The coloured roof of a toy car, which swings up 85 degrees to become a robot's back. Seen in car form, x runs rearward from the rear axle and z up from the floor, in mm. It covers a dark glazing frame, about 93 wide at its foot, from x -85 back, whose top is at z 107. Screws come up through that frame at x -42 and -14, 29 each side of the middle; their tips reach z 111. Round each screw the frame's top has a recess 5.2 across, down to z 106.4. The hinge is at x 25.5, z 71.5, and round it the body's sides have humps of radius 22.5, out to 50.5 from the middle. Beside them the body's top edge is at z 80. The hood ends at x -88.2. A tailgate, 74 wide at its top, rises to z 104 at x 37.5 and must pass as the roof turns. The glazing should show on three sides. The car may be 125 high. Handling loads only; 50,000 a year.

The roof is lifted at every change, so it should be light: a painted ABS shell of 1.5 mm, open below. It runs from z 80.5 to 113 and is 99 mm wide at the foot. Where the walls turn into the top, the inside follows the outer bevels in two steps, which keeps 1.5 mm there. A single step, with its upper edge 2 mm in from the edge where the two outer bevels meet, would thin the wall to 1.0 mm along the sides and 0.8 along the front. The sides lean in by 1.4 mm over 28, which looks right and frees the mould.

The rear end is open. The tailgate's top corner is sqrt(12² + 32.5²) = 34.6 mm from the hinge, and the shell's ceiling is 40 mm above it, so the tailgate passes inside as the roof turns.

Each side has a round cut-out of radius 23 about the hinge. It shares its centre with the hump, so the 0.5 mm gap stays even over all 85 degrees.

Two windows a side and a windscreen bare the glazing behind. They face across the mould's pull, so they take three side cores; separate window pillars would cost more in assembly. Four bosses come down to z 106.4, where they locate in the frame and give each screw 4.6 mm of thread.

The rear side windows end at x 0, ahead of the round cut-out. If they ran into it, the rail under each would be a tongue 38 mm long, 2.3 high and 1.5 thick, with a free end. A finger that pulled it outward there with 1 N would put 38 / (2.3 × 1.5² / 6) = 44 MPa on its root, about all that ABS bears. So a post is left ahead of the cut-out, about 5 mm wide at the rail, which holds the rail's rear end. The same pull at the middle of the rail's 33 mm puts at most 33 / 4 / (2.3 × 1.5² / 6) = 9.6 MPa on it.

The part in FreeCAD (millimetres):

```python
"""Roof shell."""

import math
import FreeCAD as App
import Part
from FreeCAD import Vector

THIN = 1.5
DRAFT = 0.8
PILOT = 1.8
BOSS = 5
TAB = 1.4
ROOF_HINGE = (25.5, 71.5)
HUMP_R = 22.5
ROOF_Z = 80.5
ROOF_TOP = 113
ROOF_Y = 49.5
ROOF_SCREWS = [(-42, 29), (-14, 29)]
SIDES = (1, -1)  # right, left
SIDE, PLAN, FRONT = "y", "z", "x"  # (x, z) along y; (x, y) along z; (y, z) along x


def rect(u0, u1, v0, v1, r):
    return [(u0, v0, r), (u1, v0, r), (u1, v1, r), (u0, v1, r)]


def corners(outline):
    """Each corner with the directions of the edges before and after it, and its radius."""
    points = [Vector(u, v, 0) for u, v, r in outline]
    for k, point in enumerate(points):
        before = (point - points[k - 1]).normalize()
        after = (points[(k + 1) % len(points)] - point).normalize()
        yield point, before, after, outline[k][2]


def inset(outline, by):
    hand = math.copysign(1, sum(a[0] * b[1] - a[1] * b[0] for a, b in zip(outline, outline[1:] + outline[:1])))
    moved = []
    for point, before, after, r in corners(outline):
        p = point + Vector(0, 0, hand).cross(before + after) * (by / (1 + before.dot(after)))
        moved.append((p.x, p.y, max(r - by * math.copysign(1, hand * before.cross(after).z), 0.15)))
    return moved


def spot(view, u, v, level):
    return Vector(*{SIDE: (u, level, v), PLAN: (u, v, level), FRONT: (level, u, v)}[view])


def sketch(view, outline, level):
    """The outline as a closed wire of lines and arcs at that level."""
    runs = []
    for k, (point, before, after, r) in enumerate(corners(outline)):
        half = math.acos(max(-1, min(1, before.dot(after)))) / 2
        room = 0.49 * min(math.dist(outline[k][:2], outline[j % len(outline)][:2]) for j in (k - 1, k + 1))
        reach = min(r * math.tan(half), room)
        middle = point + (after - before).normalize() * (reach * math.tan(half / 2))
        run = [point - before * reach, middle, point + after * reach]
        runs.append([spot(view, p.x, p.y, level) for p in run])
    edges = []
    for run, following in zip(runs, runs[1:] + runs[:1]):
        edges.append(Part.Arc(*run).toShape())
        edges.append(Part.LineSegment(run[-1], following[0]).toShape())
    return Part.Wire(edges)


def blend(view, *sections):
    """A loft through (level, outline) sections."""
    return Part.makeLoft([sketch(view, outline, level) for level, outline in sections], True, True)


def prism(view, outline, start, end):
    """An extrusion from level start to level end, drawn in there by the draft."""
    by = abs(end - start) * math.tan(math.radians(DRAFT))
    return blend(view, (start, outline), (end, inset(outline, by)))


SIDE_WINDOWS = [
    [(-33, 82.8, 2), (-33, 105.5, 3), (0, 105.5, 2), (0, 82.8, 2)],
    [(-48, 82.8, 2), (-83, 82.8, 2), (-81.8, 100, 3), (-77, 105.5, 3), (-48, 105.5, 2)],
]
WINDSCREEN = rect(-41, 41, 84, 105, 3)


def roof_plan(by, nose=0, tail=36):
    return rect(-87.4 + by + nose, tail, by - ROOF_Y, ROOF_Y - by, 3)


def windows():
    """The window openings of the right side, the left side and the front, as the side cores form them."""
    openings = [prism(SIDE, inset(window, -0.3), side * 70, side * 45) for side in SIDES for window in SIDE_WINDOWS]
    return openings + [prism(FRONT, inset(WINDSCREEN, -0.3), -108, -82.5)]


def bosses(foot, top, points, floor):
    """Screw bosses hanging from their feet, and the drafted holes that core them down to just above the feet."""
    height = foot - top
    deep = height - floor
    r = (BOSS + height * 0.02) / 2
    pilot_r = (PILOT + 0.06) / 2
    posts = [Part.makeCone(r, r - height * math.tan(math.radians(DRAFT)), height, Vector(x, y, foot), Vector(0, 0, -1)) for x, y in points]
    pilots = [Part.makeCone(pilot_r, pilot_r - 0.011 * deep, deep, Vector(x, y, top)) for x, y in points]
    return posts, pilots


roof = blend(
    PLAN,
    (ROOF_Z, roof_plan(0)),
    (108.5, roof_plan(1.4, 0.8, 35.4)),
    (111.7, roof_plan(2.6, 2, 35)),
    (ROOF_TOP, roof_plan(5.5, 3.5, 34)),
)
# two steps keep the wall's thickness under the bevels
roof = roof.cut(blend(
    PLAN,
    (ROOF_Z, roof_plan(THIN, 0, 50)),
    (108, roof_plan(1.4 + THIN, 0.8, 50)),
    (110.4, roof_plan(3.8, 1.8, 50)),
    (ROOF_TOP - THIN, roof_plan(5.8, 3.4, 50)),
))
roof = roof.cut(Part.makeCylinder(HUMP_R + 0.5, 110, Vector(ROOF_HINGE[0], -55, ROOF_HINGE[1]), Vector(0, 1, 0)))
for opening in windows():
    roof = roof.cut(opening)

grooves = [Part.makeBox(1, 86, 0.4, Vector(-41, -43, ROOF_TOP - 0.4))]
grooves += [Part.makeBox(100, 2, 0.4, Vector(-72, y - 1, ROOF_TOP - 0.4)) for y in (-20, -7, 7, 20)]
for groove in grooves:
    roof = roof.cut(groove)

screws = [(x, side * y) for x, y in ROOF_SCREWS for side in SIDES]
posts, pilots = bosses(ROOF_TOP - 1, 105 + TAB, screws, floor=0.1)
roof = roof.multiFuse(posts).removeSplitter()
for pilot in pilots:
    roof = roof.cut(pilot)

result = roof.removeSplitter()
Part.show(result)
```
